Plastic covers close the left and right sides of a robot's lower arm. They are mirror images, and each needs a seal against coolant, to IP67. At 800 robots a year that is 1,600 seals.

From the elbow axis, x forward and z up:

- Cover outline, arcs joined by tangents: R57 at (0, 0); R498 at (426, −165); R40 at (−32, −190); R55 at (−12, −175); hollow R302 at (345, −140).
- M3 screws at (−2, 53), (52.9, 3), (39, −173), (−20, −226), (−64.4, −105.3) and (−48.7, 20.9).
- Each screw passes through a steel sleeve, 4.5 mm outside, that holds cover and casting 1 mm apart.
- The casting's land is 5 mm wide, with a round boss at each screw.
- The cover's rim is thin plastic and must not be bent by the seal.

A mirrored pair of covers does not need two seals. A flat piece with the same section throughout can be turned over, so one die serves both sides of the arm.

The thin plastic rim and screws up to about 175 mm apart call for a soft seal. I use closed-cell nitrile foam, 1.5 mm thick, squeezed to 1 mm. The sleeves carry the screw force, so the foam sees only its own squeeze.

The frame is 4.5 mm wide and sits on the 5 mm land. At each screw it swells into an eye with a 4.5 mm hole and 2.3 mm of foam round it on the inner side, so water that gets down past a screw stays outside the arm. The eyes are trimmed by the outline, so nothing shows beyond the cover. All of it is cut in one stroke on a steel-rule die.

The part in build123d (millimetres):

```python
"""Arm gasket, flat on z = 0, with x forward and y up the robot. The origin is the robot's, so the elbow axis is at (50, 765)."""

from math import acos, atan2, cos, degrees, hypot, radians, sin
from build123d import *

J2_X, J2_Z = 50, 345
LOWER_ARM = 420
J3_Z = J2_Z + LOWER_ARM
J3 = (J2_X, J3_Z)
FOAM = 1.5
LIMITER = {3: 4.5, 4: 6}  # by screw size, the outside of the steel sleeves that hold cover and casting 1 mm apart and carry the screws' load
ARM_COVER = [(*J3, 57), (476, 600, 498), (18, 575, 40), (38, 590, 55), (395, 625, -302)]
ARM_SCREWS = [(48, 818), (103, 768), (88, 592), (30, 539), (-17, 660), (1, 786)]


def polar(r, angle, x=0, y=0):
    return (x + r * cos(radians(angle)), y + r * sin(radians(angle)))


def arcs(shape, inset=0):
    """An outline's arcs as (x, y, radius, start angle, sweep)."""
    normals = [degrees(atan2(b[1] - a[1], b[0] - a[0]) - acos((a[2] - b[2]) / hypot(b[0] - a[0], b[1] - a[1]))) for a, b in zip(shape, shape[1:] + shape[:1])]
    return [(x, y, r - inset, normals[k - 1], (normals[k] - normals[k - 1]) % 360 - 360 * (r < 0)) for k, (x, y, r) in enumerate(shape)]


def outline(shape, inset=0):
    bows = [[polar(r, start + sweep * t, x, y) for t in (0, 0.5, 1)] for x, y, r, start, sweep in arcs(shape, inset)]
    return Face(Wire([edge for a, b in zip(bows, bows[1:] + bows[:1]) for edge in (Edge.make_three_point_arc(*a), Edge.make_line(a[2], b[0]))]))


def on_rim(shape, inset, spots):
    """The nearest points on a line that runs inside an outline."""
    rim = outline(shape, inset).outer_wire()
    return [(round(p.X, 1), round(p.Y, 1)) for p in (rim.closest_points(Vertex(*spot, 0))[0] for spot in spots)]


ARM_RIM = on_rim(ARM_COVER, 4, ARM_SCREWS)
shape = ARM_COVER
width = 4.5
screws = ARM_RIM
m = 3

with BuildPart() as seal:
    with BuildSketch():
        add(outline(shape))
        add(outline([(x, y, max(r, width + 1) if r > 0 else r) for x, y, r in shape], width), mode=Mode.SUBTRACT)
        with Locations(*screws):
            Circle(LIMITER[m] / 2 + 2.3)
            Circle(LIMITER[m] / 2, mode=Mode.SUBTRACT)
        add(outline(shape), mode=Mode.INTERSECT)
    extrude(amount=FOAM)

result = seal.part
```
